- Takes 6 W from a modem's processor to the steel top of its case. There is no forced air, and the room may be at 45 °C.
- Datum: middle of the processor, on the board's upper face; x right, y rear, z up (mm).
- Processor: contact face 21 x 21 at z=2.4. It must not be crushed; a soft pad of about 1.6 goes between.
- Four spacers with their tops at z=4, at x=±22, y=±22, for M3 screws with 5.6 heads.
- Case top: underside at z=33.1. It slides 11 mm during assembly, so a soft pad of about 3 must bridge the gap. On the way, a strip with fingers that hang up to 2.1 below it reaches forward to y=9.
- A radio shield 18.2 high begins at x=−53.6.
- Quantity: 50,000 a year.

Little air moves here, so the steel top is the real outlet, and the sink is first of all a bridge to it. I choose 6063 aluminium, extruded, sawn to 60 mm, drilled and anodised black. One section then gives base, walls, fins and wings.

The base is 4 thick and rests on the spacers, which leaves 1.6 mm for the processor's pad. Two 3 mm walls rise to z=30 and carry wings 28 wide and 2.5 thick, 116 mm over both. They pass above the shield and leave 3.1 mm under the top, enough for the pads and clear of the fingers.

Between the walls stand five fins, 20 high, which give some heat to the inside air. They taper from 2.0 to 1.3 mm at 8 mm pitch, so the die's tongues stay stout. The 3.4 mm screw holes lie between the outer fins and the walls, with room for the heads.

The part in CadQuery (millimetres):

```python
"""Heat sink. Here z = 0 is the underside of its base, 4 mm above the board's upper face."""

import cadquery as cq

SCREW_HOLE = 3.4
SINK_L, SINK_W, SINK_H, SINK_BASE, SINK_WALL = 60, 60, 26, 4, 3
WING, WING_T = 28, 2.5  # two wings take the processor's heat to the cover
FINS, FIN_PITCH, FIN_H, FIN_ROOT, FIN_ANGLE = 5, 8, 20, 2, 89
SINK_HOLES = [(a * 22, b * 22) for a in (-1, 1) for b in (-1, 1)]  # screwed through spacers and board to the tray
STANDING = (True, True, False)

wings = cq.Workplane("XY", origin=(0, 0, SINK_H - WING_T)).box(
    SINK_L + 2 * WING, SINK_W, WING_T, centered=STANDING
)
channel = cq.Workplane("XY", origin=(0, 0, SINK_BASE)).box(
    SINK_L - 2 * SINK_WALL, SINK_W, SINK_H, centered=STANDING
)
fins = (
    cq.Workplane("XZ", origin=(0, 0, SINK_BASE + FIN_H / 2))
    .placeSketch(cq.Sketch().rarray(FIN_PITCH, 1, FINS, 1).trapezoid(FIN_ROOT, FIN_H, FIN_ANGLE))
    .extrude(SINK_W / 2, both=True)
)

sink = (
    cq.Workplane("XY")
    .box(SINK_L, SINK_W, SINK_H, centered=STANDING)
    .union(wings)
    .cut(channel)
    .union(fins)
    .edges("|Y")
    .fillet(0.5)
    .faces("<Z")
    .workplane(origin=(0, 0, 0))
    .pushPoints(SINK_HOLES)
    .hole(SCREW_HOLE)
)

result = sink
```
